- One of two crossed levers in a hand nail clipper: the fingers' handle and the upper cutting edge.
- Datum: pivot axis; x to the tail, z up, y along the pivot. Width available: y ±7.25 mm.
- It turns on a 4.47 mm journal. A 7 × 0.5 mm washer (inner face y = 5.48) and a 5.7 × 1.65 mm screw head retain it.
- The other lever swings 18°. Its knuckle fills y < 0 to 7 mm radius. At y > 0 its jaw comes within 5.1 mm of the axis, below and in front.
- Shut, its concave edge is at x −13.65, z −0.75 (centre x −38.5); its handle's underside passes 3.5 mm above the axis, rising 3.5°.
- Open, that handle rises 21.5°; its front face, 4.7 mm along it, needs a stop at y > 0.
- A spring toe, 7 mm wide with a 2.8 mm central slot, presses down at x 8.5, z 0.2.
- 100 N at x = 65; damp bathrooms; 200,000 a year.

The shape joins a thin handle, a half-width knuckle and a hard edge, so I mould it from 420 stainless powder, harden it to 52 HRC and grind the working faces.

The handle is 2 mm thick: 100 × 54.5/(14.5 × 2²/6) = 560 MPa at its root. The knuckle keeps to y > 0, with a 9 mm thrust pad on the lap. Below and in front its radius is 4.6 mm, clear of the other jaw. A 7.3 mm counterbore takes the washer, with a run-out groove round its ground floor.

The edge is a 37° wedge at x −13.5, z −0.8. The other edge passes 0.15 mm in front of it, so they do not strike.

A round ledge of 0.8 mm radius carries the spring's toe. Through the toe's slot rises a 2.4 × 2.2 mm post, on which the other handle lands when shut. Open, that handle's front lands on a sloping face of the knuckle.

The model, in CadQuery:

```python
"""Lower lever. Lower handle, far knuckle and upper jaw, as ground: the stock left for grinding is set to 0."""

import cadquery as cq
from math import cos, radians, sin, tan

WIDTH = 14.5
SIDE = WIDTH / 2
FRONT = -16
OPEN = 21.5  # slope of the upper handle
STROKE = 18  # degrees from open to shut
RISE = OPEN - STROKE
SOFT_R = 0.3  # softened edges and small roots
CORNER_R = 0.8  # where a lap's step meets the flank
REACH, EDGE_Z, EDGE_R = 13.5, -0.8, 25
RELIEF, NOSE, BEVEL = 5, 29, 42  # ground face, nose and ground inner face, from upright
LAND, BLADE_H = 1.9, 4
WHEEL_X = -REACH - EDGE_R  # centre of the concave edges
THROAT_X = -6.4
LAP_GAP = 0.3  # room for two moulded faces
LAP_R = 0.8  # in the lap's corners, where jaws and handles leave their knuckles
PAD_R = 4.5  # ground thrust pads on the lap faces
PLAY = 0.03  # between the pads, and again under the washer
LAP_REAR = 12
RIB_R = 5.1
STOP_X = 4.7  # the upper handle's front face, which lands on the far knuckle as the open stop
BORE, BORE_CHAMFER = 4.5, 0.25
WASHER_RECESS_D, RECESS_DEPTH = 7.3, 1.8  # the screw's dome stands a little proud of the far flank
FLOOR_R, RUN_OUT = 3.25, 0.2  # the washer's ground floor, and the depth of the wheel's run-out round it
GRIP_UNDER = 3.5
PLATE = [(1, -SIDE), (67.2, -SIDE, 1.6), (61.6, 0), (54.3, SIDE, 4), (1, SIDE)]
PLATE_UNDER, PLATE_T = -5.8, 2
PLATE_MID, PLATE_TOP = PLATE_UNDER + PLATE_T / 2, PLATE_UNDER + PLATE_T
HEAD_TOP, HEAD_SLOPE, HEAD_T, HEAD_CHAMFER = 6.3, 7.5, 2.4, 0.8
SHOULDER_X, SHOULDER_R = -5.2, 7.4  # clears the other lever's brow
SCOOP = [(4.9, -5.2), (5.9, -4.6), (6.7, PLATE_TOP)]  # clears the other lever's cheek; its tip is blunt to fill
HUB_R, ROOF_X, ROOF_R, COVE_R = 5.4, -10, 3, 0.6
CHIN_X, CHIN_Z, CHIN_R = 0.4, -0.6, RIB_R - 0.5  # clears the lower jaw's back
LEDGE_R, LEDGE_LEAN, LEDGE_ROOT_R = 0.8, 6, 1
POST_X, POST_L, POST_W = 8, 2.4, 2.2  # the shut stop, on which the upper handle lands
LEAF_T, LEAF_R = 0.3, 3
ARCH_X = 28  # where the leaf spring bears under the upper handle, measured along that handle
ARM_L, ARM_SLOPE = 16.5, 21.5
TOE_L, TOE_SLOPE = 2.7, -10
TOE_OVER = 0.9  # the toe's reach past its seat
TOE_W = 7
STACK = WIDTH - 2 * RECESS_DEPTH


def slope(angle):
    return tan(radians(angle))


def polar(length, angle):
    return cq.Vector(length * cos(radians(angle)), length * sin(radians(angle)))


def on_line(x, point, angle):
    """The point at x on the line through point at that angle."""
    px, pz = point
    return x, pz + (x - px) * slope(angle)


ARCH = cq.Vector(ARCH_X, GRIP_UNDER - LEAF_T - LEAF_R)
HEEL = ARCH + polar(2 * LEAF_R + LEAF_T, 90 + ARM_SLOPE) - polar(ARM_L, ARM_SLOPE)
TOE = HEEL - polar(LEAF_R + LEAF_T, 90 + TOE_SLOPE) - polar(TOE_L, TOE_SLOPE)
SEAT = TOE + polar(TOE_OVER, TOE_SLOPE) - polar(LEDGE_R, 90 + TOE_SLOPE)
LEDGE = polar(SEAT.x, OPEN) + polar(SEAT.y, 90 + OPEN)
UPPER_EDGE = cq.Vector(-REACH, EDGE_Z)


def near_to(x, y, z):
    return cq.selectors.NearestToPointSelector((x, y, z))


def step_corner(x, way):
    """What is rounded off where a step at x meets the far flank (way 1) or the near one (-1)."""
    rounding = (
        cq.Workplane(origin=(x + way * CORNER_R, way * (SIDE - CORNER_R), 0))
        .circle(CORNER_R)
        .extrude(HEAD_TOP)
    )
    return (
        cq.Workplane(origin=(x, way * SIDE, 0))
        .rect(2 * CORNER_R, 2 * CORNER_R)
        .extrude(HEAD_TOP)
        .cut(rounding)
    )


def blade_section(edge, way, stock):
    """The wedge from a cutting edge up (way 1) or down (-1) to its jaw. Stock on the bevel runs out along the land."""
    x, z, root = edge.x, edge.y, edge.y + way * BLADE_H
    run_out = [(x + stock / cos(radians(BEVEL)), z), (x + LAND * slope(BEVEL), z + way * LAND)] if stock else [(x, z)]
    return [*run_out, (x + BLADE_H * slope(BEVEL), root), (FRONT, root), (FRONT, z)]


def nose_section(edge, way, stock):
    """The hollow in front of a blade. Stock leaves the edge blunt for hardening."""
    blunt = 2 * stock
    land = LAND - blunt / (slope(NOSE) - slope(RELIEF))
    x, z = edge.x - blunt, edge.y
    crease = (x + land * slope(RELIEF), z + way * land)
    end = (crease[0] + BLADE_H * 1.5 * slope(NOSE), crease[1] + way * BLADE_H * 1.5)
    return [(x, z), crease, end, (WHEEL_X, end[1]), (WHEEL_X, z)]


def wheel_cut(section):
    """A section turned about the axis of the concave edges."""
    return cq.Workplane("XZ").polyline(section).close().revolve(360, (WHEEL_X, 0), (WHEEL_X, 1))


def lower_lap():
    """The room in the lower lever's near half for the other knuckle and the spring."""
    roof = on_line(ROOF_X, (0, HEAD_TOP - HEAD_T), HEAD_SLOPE)
    shoulder = cq.Workplane("XZ", origin=(0, LAP_GAP / 2, 0)).circle(SHOULDER_R).extrude(WIDTH)
    return (
        cq.Workplane("XZ", origin=(0, LAP_GAP / 2, 0))
        .polyline([(SHOULDER_X, WIDTH), (LAP_REAR, WIDTH), (LAP_REAR, -WIDTH), (ROOF_X, -WIDTH), roof,
                   on_line(SHOULDER_X, roof, HEAD_SLOPE)])
        .close()
        .extrude(WIDTH)
        .union(shoulder)
        .edges(near_to(THROAT_X, -SIDE, roof[1]))
        .fillet(COVE_R)
        .faces(">Y")
        .edges()
        .fillet(LAP_R)
    )


stock = 0

top, roof = (0, HEAD_TOP), (0, HEAD_TOP - HEAD_T)
stop = polar(STOP_X, OPEN)
stop_x = (STOP_X / cos(radians(OPEN)) - HEAD_TOP * slope(OPEN)) / (1 + slope(HEAD_SLOPE) * slope(OPEN))
shut = polar(GRIP_UNDER, 90 + RISE).toTuple()[:2], RISE

# handle plate
near, (*tip, tip_r), tail, (*corner, corner_r), far = PLATE
scoop = (
    cq.Workplane("XZ", origin=(0, LAP_GAP / 2, 0))
    .moveTo(*SCOOP[0])
    .threePointArc(SCOOP[1], SCOOP[2])
    .lineTo(FRONT, PLATE_TOP)
    .lineTo(FRONT, -WIDTH)
    .lineTo(SCOOP[0][0], -WIDTH)
    .close()
    .extrude(WIDTH)
)
plate = (
    cq.Workplane("XY", origin=(0, 0, PLATE_UNDER))
    .moveTo(*near)
    .lineTo(*tip)
    .threePointArc(tail, corner)
    .lineTo(*far)
    .close()
    .extrude(PLATE_T)
    .edges(near_to(*tip, PLATE_MID))
    .fillet(tip_r)
    .edges(near_to(*corner, PLATE_MID))
    .fillet(corner_r)
    .faces("|Z")
    .edges()
    .fillet(SOFT_R)
    .cut(scoop)
)

# head and knuckle
throat = on_line(THROAT_X, roof, HEAD_SLOPE)
lever = (
    cq.Workplane("XZ")
    .polyline([on_line(FRONT, roof, HEAD_SLOPE), throat, (THROAT_X, PLATE_UNDER), (LEDGE.x, PLATE_UNDER),
               (LEDGE.x, LEDGE.y), (stop.x, LEDGE.y), (stop.x, stop.y),
               on_line(stop_x, top, HEAD_SLOPE), on_line(FRONT, top, HEAD_SLOPE)])
    .close()
    .extrude(SIDE, both=True)
    .edges(near_to(THROAT_X, 0, throat[1]))
    .fillet(ROOF_R)
    .union(cq.Workplane("ZX").circle(HUB_R).extrude(SIDE, both=True))
    .cut(cq.Workplane(origin=(CHIN_X - SIDE, 0, CHIN_Z - SIDE)).box(WIDTH, WIDTH, WIDTH))
    .union(cq.Workplane("ZX").circle(CHIN_R).extrude(SIDE, both=True))
    .edges(near_to(HUB_R, 0, 0) + near_to(-CHIN_R, 0, CHIN_Z))
    .fillet(COVE_R)
    .faces(near_to(THROAT_X, 0, WIDTH))
    .edges("#Y")
    .chamfer(HEAD_CHAMFER)
)

# blade, with its brow and root rounded
lever = (
    lever.union(wheel_cut(blade_section(UPPER_EDGE, 1, stock)))
    .cut(wheel_cut(nose_section(UPPER_EDGE, 1, stock)))
    .intersect(cq.Workplane().box(-2 * FRONT, WIDTH, 2 * WIDTH))
    .edges(cq.selectors.BoxSelector((-12, -5, 2), (ROOF_X, 5, HEAD_TOP)))
    .fillet(COVE_R)
)

# the open stop clears the other lap's radius
stop_relief = (
    cq.Workplane("XY")
    .transformed(rotate=(0, -OPEN, 0))
    .transformed(offset=(STOP_X, LAP_GAP / 2, GRIP_UNDER - COVE_R))
    .polygon(4, 2 * LAP_R)
    .extrude(HEAD_TOP)
)
lever = lever.cut(lower_lap()).cut(step_corner(SHOULDER_X, -1)).cut(stop_relief)

# the spring's ledge
front, rear = LEDGE + polar(LEDGE_R, 180 - LEDGE_LEAN), LEDGE + polar(LEDGE_R, LEDGE_LEAN)
spread = (rear.y - PLATE_TOP) * slope(LEDGE_LEAN)
ledge = (
    cq.Workplane("XZ", origin=(0, SIDE, 0))
    .moveTo(front.x - spread, PLATE_MID)
    .lineTo(LAP_REAR, PLATE_MID)
    .lineTo(LAP_REAR, PLATE_TOP)
    .lineTo(rear.x + spread, PLATE_TOP)
    .lineTo(rear.x, rear.y)
    .threePointArc((LEDGE.x, LEDGE.y + LEDGE_R), (front.x, front.y))
    .lineTo(front.x - spread, PLATE_TOP)
    .close()
    .extrude(TOE_W / 2 + SIDE)
    .edges(near_to(rear.x + spread, (SIDE - TOE_W / 2) / 2, PLATE_TOP))
    .fillet(LEDGE_ROOT_R)
)

# the shut stop
post = (
    cq.Workplane("XZ")
    .polyline([(POST_X, PLATE_MID), (LAP_REAR, PLATE_MID), (LAP_REAR, PLATE_TOP), (POST_X + POST_L, PLATE_TOP),
               on_line(POST_X + POST_L, *shut), on_line(POST_X, *shut)])
    .close()
    .extrude(POST_W / 2, both=True)
    .edges(near_to(POST_X + POST_L, 0, PLATE_TOP))
    .fillet(LEDGE_ROOT_R)
    .faces(">Z")
    .edges("|Y")
    .fillet(SOFT_R)
)

pad = cq.Workplane("ZX", origin=(0, PLAY / 2 - stock, 0)).circle(PAD_R).extrude(LAP_GAP + stock)
lever = lever.union(plate).union(ledge).union(post).union(pad)

# bore, washer recess and run-out
bore = cq.Workplane("ZX", origin=(0, -SIDE, 0)).circle(BORE / 2 - stock).extrude(WIDTH)
recess = (
    cq.Workplane("ZX", origin=(0, SIDE - RECESS_DEPTH + stock, 0))
    .circle(WASHER_RECESS_D / 2)
    .extrude(RECESS_DEPTH)
)
run_out = (
    cq.Workplane("ZX", origin=(0, STACK / 2 - RUN_OUT, 0))
    .circle(WASHER_RECESS_D / 2)
    .circle(FLOOR_R)
    .extrude(RECESS_DEPTH)
)
lever = lever.cut(bore).cut(recess).cut(run_out)
if not stock:  # ground with the bore
    lever = (
        lever.faces(near_to(0, PLAY / 2, 0))
        .edges(cq.selectors.RadiusNthSelector(0))
        .chamfer(BORE_CHAMFER)
    )

result = lever
```
